Design the base jaw of a self-centring vise, to which users bolt their own top jaws. Datum: middle of the outer end's lower edge, X inward, Z up.

- Runs 13.5 mm in a channel 50 wide and 14 high, under plates 34.4 apart and 15 thick.
- A cover lies over the middle at Z 29 to 35, so above Z 29 only the outer 50 mm is free. The opposite jaw limits the length to 85 mm.
- A wedge pulls it by a T hook leaning 40° from vertical, inward as it rises. Open, the hook's back crosses Z 0 at X 46.7. Hook 25 wide, lips 7 thick, neck 12 with 1.5 root radii; groove behind the lips 7.5; wedge core 25 wide.
- Grip 5,907 N; if this jaw bears alone, the wedge pulls it down with 17.6 kN.
- Top jaws: seat at Z 43.5; 16 mm key, 3 high; two M10 at 22; two M6 from outside, 29 apart, 7 below the seat.
- Greased by hand gun from outside. 600 a year.

Most faces of this jaw slide or locate something, so it is milled from 16MnCr5, case-hardened and ground. Only the threads are masked before carburising, because hard threads chip and crack.

The foot is 49.96 × 13.96 mm under a 34.2 neck. I make it 84 mm long, nearly all the room there is: the cheeks reach in past the wedge and lengthen the guide. Only the outer 42.5 mm carries a head, which clears the cover.

The T slot follows the hook at 40° with 0.04 mm of play across the lips. Its ribs are 7 mm thick, and their roots are drilled 4 mm along the slope, because a sharp corner in the case would crack first. A widened, chamfered mouth leads the hook in.

On top stands the 16 mm tenon, with a shallow relief at each root so that a sharp-edged top jaw seats flat. The grease nipple is sunk 11 mm in the outer end. From there a drilling runs to the hook, and a branch feeds a groove under the foot, with two risers up to the plates.

The model, in CadQuery:

```python
"""Jaw. Its origin is the middle of the outer end's lower edge; it reaches inward along -X."""

from math import cos, radians, sin, tan
import cadquery as cq

JAW_STROKE = 13.5
HOOK_ANGLE = 40  # from the piston's axis
SLOPE = tan(radians(HOOK_ANGLE))
PISTON_STROKE = round(JAW_STROKE / SLOPE, 1)
EDGE = 0.5  # broken edges and lead-ins
PLAY = 0.04  # of the ground fits
POINT = 140  # carbide drills
CORE = {5: 4.2, 6: 5, 8: 6.8, 10: 8.5, 12: 10.2}
BLOCK_H = 33
FLOOR = 7.5
BODY_H = 43.5
CHANNEL_W, CHANNEL_H = 50, 14
CHANNEL_Z = BODY_H - CHANNEL_H
RECESS_H = 6
PLATE_T, PLATE_GAP = 15, 34.4
LAND_Y = 21
OVER_JAWS, JAW_FACE_Z = 197.2, 106
JAW_L = 84  # its cheeks reach in on both sides of the wedge
FOOT_W, FOOT_H = CHANNEL_W - PLAY, CHANNEL_H - PLAY
NECK_W, BACK_H = PLATE_GAP - 0.2, PLATE_T + CHANNEL_H - 0.1  # grease seals the gap beside the neck
HEAD_L, HEAD_H, JAW_CORNER, HEAD_CORNER = 42.5, 14, 3, 1.5
JAW_H = JAW_FACE_Z - BLOCK_H - CHANNEL_Z
TENON_W, TENON_H = 16, 3  # h7
TENON_RELIEF_W, TENON_RELIEF_DEPTH = 2.7, 0.4  # run-out for the wheel at each root, so that a top jaw seats flat
TOP_PITCH, TOP_THREAD, TOP_DRILL = 22, 16, 19.5  # two M10
TOP_XS = [-(HEAD_L + side * TOP_PITCH) / 2 for side in (-1, 1)]
END_PITCH, END_D, END_SINK_D = 29, 6.6, 11  # for M6 cap screws
END_SINK = 14
END_Z = JAW_H - HEAD_H / 2
NIPPLE_Z, NIPPLE_SINK_D, NIPPLE_SINK = 12, 19, 11
NIPPLE_THREAD, GREASE_L = 8, 61
BRANCH_X, BRANCH_D, GREASE_GROOVE_W, GREASE_GROOVE_DEPTH = -28, 3, 4, 0.8
SLOT_ROOT_D, SLOT_CORNER_R = 4, 1  # the ribs' roots are drilled along the slope
MOUTH_H, MOUTH_R, MOUTH_CHAMFER = 1.5, 2.5, 0.8  # leads the hook into the T slot and blunts the ribs' lower ends
WEDGE_T = 25
HOOK_BACK, HOOK_T, HOOK_NECK, HOOK_GROOVE = 34, 7, 12, 7.5
HOOK_FRONT = HOOK_BACK - HOOK_T
HOOK_ROOT_R = 1.5
HOOK_CHAMFER = 1
HOOK_SIDE, RIB_CLEAR, RIB_SIDE = 0.25, 0.5, 0.2  # room beside the hook and round the jaw's ribs
PISTON_H = BLOCK_H + RECESS_H - FLOOR - PISTON_STROKE
ROD_L = 32.5
JAW_Z = BLOCK_H + CHANNEL_Z
PISTON_Z = FLOOR + PISTON_STROKE
ROD_TOP = PISTON_H + ROD_L
WEDGE_Z = PISTON_Z + ROD_TOP
SLOT_SHIFT = (WEDGE_Z - JAW_Z) * sin(radians(HOOK_ANGLE)) - OVER_JAWS / 2 * cos(radians(HOOK_ANGLE))
SLOT_FLOOR = SLOT_SHIFT + HOOK_BACK + PLAY / 2
RIB_BACK = SLOT_SHIFT + HOOK_FRONT - PLAY / 2
RIB_FRONT = SLOT_SHIFT + HOOK_FRONT - HOOK_GROOVE + RIB_CLEAR
SLOT_W, SLOT_NECK = WEDGE_T + 2 * HOOK_SIDE, HOOK_NECK + 2 * (HOOK_ROOT_R + RIB_SIDE)
SLOT_ROOT_Y = WEDGE_T / 2 - HOOK_CHAMFER


def slope_x(distance, z):
    """Where a face of the hook's slope lies at height z."""
    return distance / cos(radians(HOOK_ANGLE)) - z * SLOPE


def across_slope(distance, z):
    """A plane square to the slope through that point: its X runs across the vise, its Y toward the centre, its Z up the slope."""
    return cq.Plane(origin=(slope_x(distance, z), 0, z), xDir=(0, 1, 0), normal=(-SLOPE, 0, 1))


def turned(*profile):
    """A solid of revolution about Z from (radius, z) corners."""
    return cq.Workplane("XZ").polyline(profile).close().revolve(360, (0, 0, 0), (0, 1, 0))


def drilled(d, depth, wide=None, wide_depth=0, point=POINT):
    """A drilled hole down from z = 0 with its point; its mouth may be wider (a thread, a reamed seat)."""
    mouth = [(wide / 2, 0), (wide / 2, -wide_depth), (d / 2, -wide_depth)] if wide else [(d / 2, 0)]
    return turned((0, 0), *mouth, (d / 2, -depth), (0, -depth - d / 2 / tan(radians(point / 2))))


def tapped(size, thread, depth):
    return drilled(CORE[size], depth, size, thread)


def jaw_outline(length, inner_corner):
    y = FOOT_W / 2
    half = [(-length, inner_corner - y), (inner_corner - length, -y), (-JAW_CORNER, -y), (0, JAW_CORNER - y)]
    return half + [(a, -b) for a, b in reversed(half)]


def slope_band(front, back, height):
    """The strip between two faces of the hook's slope, in the XZ plane."""
    return [(slope_x(front, -1), -1), (slope_x(back, -1), -1), (slope_x(back, height + 1), height + 1), (slope_x(front, height + 1), height + 1)]


head_z = JAW_H - HEAD_H
foot = (
    cq.Workplane("XY")
    .polyline(jaw_outline(JAW_L, HEAD_CORNER))
    .close()
    .extrude(FOOT_H)
    .faces("<Z")
    .edges()
    .chamfer(EDGE)
)
neck = (
    cq.Workplane("XZ")
    .polyline([(0, FOOT_H), (0, head_z), (-HEAD_L, head_z), (-HEAD_L, BACK_H), (-JAW_L, BACK_H), (-JAW_L, FOOT_H)])
    .close()
    .extrude(NECK_W / 2, both=True)
)
head = (
    cq.Workplane("XY", origin=(0, 0, head_z))
    .polyline(jaw_outline(HEAD_L, HEAD_CORNER))
    .close()
    .extrude(HEAD_H)
)
tenon = (
    cq.Workplane("XY", origin=(-HEAD_L / 2, 0, JAW_H))
    .box(HEAD_L, TENON_W, TENON_H, centered=(True, True, False))
    .faces(">Z")
    .edges()
    .chamfer(EDGE)
)
reliefs = (
    cq.Workplane("XY", origin=(-HEAD_L / 2, 0, JAW_H))
    .pushPoints([(0, side * (TENON_W + TENON_RELIEF_W) / 2) for side in (-1, 1)])
    .rect(HEAD_L, TENON_RELIEF_W)
    .extrude(-TENON_RELIEF_DEPTH)
)
jaw = foot.union(neck).union(head).union(tenon).cut(reliefs)

# slanted T slot: its mouth, and room for the wedge's core, its neck and its hook
mouth_x = slope_x((RIB_BACK + SLOT_FLOOR) / 2, MOUTH_H)
slot_mouth = (
    cq.Workplane("XY", origin=(mouth_x, 0, 0))
    .rect(slope_x(SLOT_FLOOR - RIB_BACK, 0), SLOT_W)
    .extrude(MOUTH_H)
    .edges("|Z")
    .fillet(MOUTH_R)
)
jaw = (
    jaw.cut(slot_mouth)
    .faces("<Z")
    .edges(cq.selectors.BoxSelector((mouth_x - SLOT_W / 2, -SLOT_W / 2 - 1, -1), (mouth_x + SLOT_W / 2, SLOT_W / 2 + 1, 1)))
    .chamfer(MOUTH_CHAMFER)
)
for front, back, width in ((SLOT_SHIFT - HOOK_BACK, RIB_FRONT, SLOT_W), (RIB_FRONT, RIB_BACK, SLOT_NECK)):
    jaw = jaw.cut(cq.Workplane("XZ").polyline(slope_band(front, back, BACK_H)).close().extrude(width / 2, both=True))

hook_depth = SLOT_FLOOR - RIB_BACK - SLOT_ROOT_D / 2
hook_room = (
    cq.Sketch()
    .push([(0, -SLOT_ROOT_D / 2 - hook_depth / 2)])
    .rect(SLOT_W, hook_depth)
    .reset()
    .vertices("<Y")
    .fillet(SLOT_CORNER_R)
    .reset()
)
jaw = jaw.cut(cq.Workplane(across_slope(RIB_BACK, 0)).placeSketch(hook_room).extrude(JAW_L, both=True))
jaw = jaw.cut(
    cq.Workplane(across_slope(RIB_BACK, 0))
    .center(0, -SLOT_ROOT_D / 2)
    .slot2D(2 * SLOT_ROOT_Y + SLOT_ROOT_D, SLOT_ROOT_D)
    .extrude(JAW_L, both=True)
)

for x in TOP_XS:
    jaw = jaw.cut(tapped(10, TOP_THREAD, TOP_DRILL).translate((x, 0, JAW_H + TENON_H)))
jaw = (
    jaw.copyWorkplane(cq.Workplane("YZ"))
    .pushPoints([(side * END_PITCH / 2, END_Z) for side in (-1, 1)])
    .cboreHole(END_D, END_SINK_D, END_SINK, HEAD_L)
)

# grease: nipple, way to the hook, branch to a groove under the foot, and risers from its ends to the lands under the plates
grease_way = tapped(6, NIPPLE_SINK + NIPPLE_THREAD, GREASE_L).rotate((0, 0, 0), (0, 1, 0), 90).translate((0, 0, NIPPLE_Z))
nipple_sink = cq.Workplane("YZ", origin=(0, 0, NIPPLE_Z)).circle(NIPPLE_SINK_D / 2).extrude(-NIPPLE_SINK)
jaw = jaw.cut(grease_way).cut(nipple_sink).faces(">X").edges("%CIRCLE").chamfer(EDGE)

branch = drilled(BRANCH_D, NIPPLE_Z).rotate((0, 0, 0), (1, 0, 0), 180).translate((BRANCH_X, 0, 0))
groove = (
    cq.Workplane("XY", origin=(BRANCH_X, 0, 0))
    .slot2D(2 * LAND_Y + GREASE_GROOVE_W, GREASE_GROOVE_W, 90)
    .extrude(GREASE_GROOVE_DEPTH)
)
risers = (
    cq.Workplane("XY")
    .pushPoints([(BRANCH_X, -LAND_Y), (BRANCH_X, LAND_Y)])
    .circle(BRANCH_D / 2)
    .extrude(FOOT_H)
)
jaw = jaw.cut(branch).cut(groove).cut(risers)

result = jaw
```
